Please design the plate that closes the rear top corner of a welded aluminium frame and carries the emergency stop button.

Two 50 mm legs with 3 mm walls meet there at 60°. Take as datum the point where their inner faces meet, 1,283 mm above the floor. The plate lies between the legs, in their middle plane. Its lower edge carries a winch shelf whose top is 253 mm below the datum. The shelf's two rails meet that edge from 60 to 135 mm each side of the centre line. Expect about 400 N down along it.

The button is a standard 22 mm type for a 22.3 mm hole, with a 38 mm head. It should sit on the centre line, 1.0 to 1.15 m above the floor, and there is 60 mm of free depth behind the plate. One lower corner must also take an 8 mm tie-down bolt. Yearly need: ten.

The legs and the shelf fix the outline: an equilateral triangle with 292 mm sides, whose height is 253 mm. Its corners are rounded to 1.5 mm.

The load hardly matters. 400 N over two welded edges of 292 mm in 3 mm plate is 0.2 MPa. I choose 3 mm because it matches the legs' wall, so both sides of the weld heat alike. The alloy is 6061-T6, like a weldable aluminium frame. Laser cutting gives outline and holes in one step without tooling, and tumbling breaks the edges.

The 22.3 mm button hole is on the centre line, 200 mm below the tip, so the button is 1,083 mm above the floor. There the legs' faces are 100 mm away, which leaves room for a hand round the 38 mm head. Below the hole, 42 mm of plate remains above the shelf.

The tie-down hole is 9 mm, set 40 mm in from one lower corner. Its centre is 20 mm from both edges.

The model, in CadQuery:

```python
"""Stop gusset."""

import math
import cadquery as cq

GUSSET_T = 3
APEX_GUSSET = 292
GUSSET_HOLE_D, GUSSET_HOLE_IN = 9, 40
STOP_DOWN, STOP_D = 200, 22.3  # IEC 60947-5-1 hole for a 22 mm stop button, under the rear gusset's tip


def polar(r, angle):
    return (r * math.cos(math.radians(angle)), r * math.sin(math.radians(angle)))


side = APEX_GUSSET
hole = -1

h = side * math.sin(math.radians(60))
dx, dy = polar(GUSSET_HOLE_IN, 90 + hole * 60)

plate = (
    cq.Workplane("XY")
    .polyline([(0, 0), (-side / 2, -h), (side / 2, -h)])
    .close()
    .extrude(GUSSET_T)
    .edges("|Z")
    .fillet(1.5)
)
holes = (
    cq.Workplane("XY")
    .moveTo(hole * side / 2 + dx, -h + dy)
    .circle(GUSSET_HOLE_D / 2)
    .moveTo(0, -STOP_DOWN)
    .circle(STOP_D / 2)
    .extrude(GUSSET_T)
)

result = plate.cut(holes)
```
